- Steadies an upright sheet-metal stand, which carries a 2.7 kg power stage, against the back of its cabinet.
- Datum: the foot of an upright M4 stud on a small horizontal tab of the cabinet; y points to the stand, z up.
- The stand's rear face is at y +89. It is 1.2 mm steel and flat from z −60 up to the heat sink.
- The heat sink fills the space above z +2.5, from y +41 to the stand.
- The distance from stud to stand varies by about 1.5 mm either way. The nut goes on last, from above.
- Load: up to 80 N, push or pull along y, from jolts in transport.
- Fan air at up to 50 °C.
- One per cabinet, 1,200 cabinets a year.

With only 2.5 mm free under the heat sink, the link between stud and stand has to be flat sheet, and its joint with the stand has to lie below it. That makes an angle: a level strip on the tab, and a leg that turns down 28 mm along the stand's rear face, where two spot welds hold it.

The strip is 14 mm wide and 1.2 mm thick, the same thickness as the stand, which suits spot welding. Pushed, it would buckle at about π² × 210,000 × 2.0 / 88² = 540 N, well over the 80 N.

Pulled, it is weaker, since the leg bends away from the stand above its upper weld. That weld therefore has to be centred at z −8, where a 13 mm electrode still clears the strip, with the other below it. From the middle of the strip to the upper edge of a 5 mm weld the lever is then 6.1 mm. At DC01's lowest yield, 140 MPa, the leg folds at about 140 × (14 × 1.2² / 4) / 6.1 = 115 N, which is enough for the 80 N. With the upper weld halfway down the leg, at z −14, it would fold at only 58 N.

At the stud there is a slot of 7.5 × 4.5 mm along y. Round a 4 mm stud it gives 1.75 mm either way, enough for the scatter.

DC01 folds and welds easily. The part is cut by laser, bent once, and zinc plated together with the stand after welding.

CAD program (FreeCAD, mm):

```python
"""Sink stay. From the stud on the chassis's tab, at the origin, to the back of the stand."""

import FreeCAD as App
import Part
from FreeCAD import Vector

SHEET = 1.2  # chassis, lid, stand and plate; every sheet is bent at a radius of its thickness
TAB_STUD_Y = 18
STACK = 70
CORE_Y = 68
CORE_FRONT = CORE_Y + STACK / 2
CLAMP_T = 4
STAND_Y = CORE_FRONT + CLAMP_T  # the sink's face and the stand's back
STAY_W = 14
STAY_LEG = 28
STAND_SLOT = 7.5  # in ears, foot and stay, for the scatter of the bends and of the core's stack
CLEAR = {3: 3.4, 4: 4.5, 5: 5.5, 6: 6.6}


def fillet_at(shape, radius, y, z):
    """Round the edge across the stay at y and z."""
    edges = [e for e in shape.Edges if e.CenterOfMass.isEqual(Vector(0, y, z), 1e-4)]
    return shape.makeFillet(radius, edges)


def slot(length, width, height):
    """A slot along y, centred on the origin, from z = 0 up."""
    r = width / 2
    y = length / 2 - r
    outline = Part.Wire([
        Part.LineSegment(Vector(r, -y, 0), Vector(r, y, 0)).toShape(),
        Part.Arc(Vector(r, y, 0), Vector(0, y + r, 0), Vector(-r, y, 0)).toShape(),
        Part.LineSegment(Vector(-r, y, 0), Vector(-r, -y, 0)).toShape(),
        Part.Arc(Vector(-r, -y, 0), Vector(0, -y - r, 0), Vector(r, -y, 0)).toShape(),
    ])
    return Part.Face(outline).extrude(Vector(0, 0, height))


STAY_REACH = STAND_Y - TAB_STUD_Y - SHEET / 2  # to the middle of the leg's sheet
inside = STAY_REACH - SHEET / 2
outside = STAY_REACH + SHEET / 2

section = [
    (-STAY_W / 2, 0),
    (inside, 0),
    (inside, -STAY_LEG),
    (outside, -STAY_LEG),
    (outside, SHEET),
    (-STAY_W / 2, SHEET),
]
points = [Vector(-STAY_W / 2, y, z) for y, z in section]
stay = Part.Face(Part.makePolygon(points + points[:1])).extrude(Vector(STAY_W, 0, 0))
stay = fillet_at(stay, 2 * SHEET, outside, SHEET)
stay = fillet_at(stay, SHEET, inside, 0)
stay = stay.cut(slot(STAND_SLOT, CLEAR[4], SHEET))

result = stay
Part.show(result)
```
